Tuning control of a radio, turned by hand and read from the front.

- Datum: panel face, on the shaft's axis.
- Shaft: 6 mm, ending 23 mm up, with a flat on its last 9 mm, which faces away from the user at mid-travel. It passes a 7 mm hole in the panel.
- A knurled brass bush, 12 mm across and 9 mm long, bored 6 mm, fits the shaft from 14.5 to 23.5 mm up. An M3 set screw enters it radially at mid-length, and must be reachable from the side.
- Travel: 180 degrees. The scale needs 100 divisions, at least 1 mm apart, read against a line on the panel towards the user.
- Room: 46 mm radius; nothing above.
- Load: 1 N m at the end stops. A hand leaning on the rim should reach the panel before it bends the shaft.
- 400 a year.

Scale, skirt and grip come together in one compression moulding of bakelite, with the marks formed by the mould. It is moulded over the brass bush, which holds the thread that bakelite would not keep.

A division is 1.8 degrees, and at 85 mm diameter the shortest marks are still 1.2 mm apart at their inner ends. The marks lie on a bevel that falls from 8 mm to 2 mm at the rim, so they face the user. They are 0.3 mm deep, in three lengths. Their inner ends are tilted back by 35 degrees, to just past upright: square to the bevel, they would overhang by 0.16 mm and catch on the mould as it opens.

The underside runs 0.5 mm above the panel, so a leaning hand lands the rim there. The skirt is hollowed 4 mm underneath to even out its thickness.

The knob tapers from 34 to 29 mm with 20 flutes, and stands 30.5 mm high. One newton metre shears the bush's surface with only 0.5 MPa. A 3.2 mm hole, formed by a side core, leads to the set screw.

CAD program (CadQuery, mm):

```python
"""Dial. z = 0 is its underside, 0.5 mm above the panel face; -x points to the user at mid-travel."""

import math

import cadquery as cq

CLEAR = {3: 3.2, 4: 4.2}
DIAL_D, DIAL_RIM, DIAL_FLAT_D, DIAL_T = 85, 2, 66, 8
DIAL_KNOB_D, DIAL_TOP_D, DIAL_H, DIAL_FLUTES, DIAL_BUSH_Z = 34, 29, 30.5, 20, 14
DIVISIONS = 100
DIAL_SWEEP = 180
TICK_DEPTH = 0.3
TICK_LEAN = 35  # of the marks' inner ends, from square to the bevel to just past upright, so that the mould draws off
BUSH_D = 12
BUSH_L = 9


def turned(*corners):
    """A body of revolution about z through corners (diameter, z)."""
    points = [(0, corners[0][1]), *[(d / 2, z) for d, z in corners], (0, corners[-1][1])]
    return cq.Workplane("XZ").polyline(points).close().revolve(360, (0, 0, 0), (0, 1, 0))


bevel = cq.Vector((DIAL_D - DIAL_FLAT_D) / 2, 0, DIAL_RIM - DIAL_T)
flank = cq.Vector((DIAL_TOP_D - DIAL_KNOB_D) / 2, 0, DIAL_H - DIAL_T)

dial = turned((DIAL_D, 0), (DIAL_D - 0.2, DIAL_RIM), (DIAL_FLAT_D, DIAL_T), (DIAL_KNOB_D, DIAL_T), (DIAL_TOP_D, DIAL_H - 1.5),
              (DIAL_TOP_D - 2, DIAL_H - 1), (DIAL_TOP_D - 2.5, DIAL_H))
dial = dial.faces(">Z").edges().fillet(0.8)

flute = cq.Workplane(cq.Plane((0, 0, DIAL_T + 1.5), normal=flank)).circle(4.6 / 2).extrude(DIAL_H).val()
dial = dial.cut(
    cq.Workplane("XY")
    .polarArray(DIAL_KNOB_D / 2 + 1.5, 0, 360, DIAL_FLUTES)
    .eachpoint(lambda loc: flute.moved(loc))
)

dial = dial.cut(turned((BUSH_D + 6, 0), (BUSH_D + 4, DIAL_BUSH_Z), (BUSH_D, DIAL_BUSH_Z), (BUSH_D, DIAL_BUSH_Z + BUSH_L)))

slope = DIAL_T / 2 / math.tan(math.radians(60))
skirt = (
    cq.Workplane("XZ")
    .moveTo(DIAL_KNOB_D / 2, 0)
    .lineTo(DIAL_FLAT_D / 2, 0)
    .lineTo(DIAL_FLAT_D / 2 - slope, DIAL_T / 2)
    .lineTo(DIAL_KNOB_D / 2 + slope, DIAL_T / 2)
    .close()
    .revolve(360, (0, 0, 0), (0, 1, 0))
)
dial = dial.cut(skirt)

edge = cq.Location(cq.Plane((DIAL_D / 2 - 0.1, 0, DIAL_RIM), xDir=bevel, normal=bevel.cross(cq.Vector(0, 1, 0))))
for length, marks in ((9, range(0, DIVISIONS + 1, 10)), (6, range(5, DIVISIONS, 10)),
                      (3.5, [n for n in range(DIVISIONS) if n % 5])):
    beyond = (
        cq.Workplane("XY")
        .box(2, 2, 2)
        .translate((-length - 1, 0, 0))
        .rotate((-length, 0, 0), (-length, 1, 0), -TICK_LEAN)
    )
    tick = (
        cq.Workplane("XY")
        .box(2 * length + 1, TICK_DEPTH * 1.41, TICK_DEPTH * 1.41)
        .rotate((0, 0, 0), (1, 0, 0), 45)
        .cut(beyond)
        .solids()
        .val()
    )
    turns = [cq.Location((0, 0, 0), (0, 0, 1), 180 + (n / DIVISIONS - 0.5) * DIAL_SWEEP) for n in marks]
    dial = dial.cut(cq.Workplane("XY").newObject([tick.moved(turn * edge) for turn in turns]))

# way to the set screw
dial = dial.cut(
    cq.Workplane("YZ", origin=(0, 0, DIAL_BUSH_Z + BUSH_L / 2)).circle(CLEAR[3] / 2).extrude(DIAL_KNOB_D)
)

result = dial
```
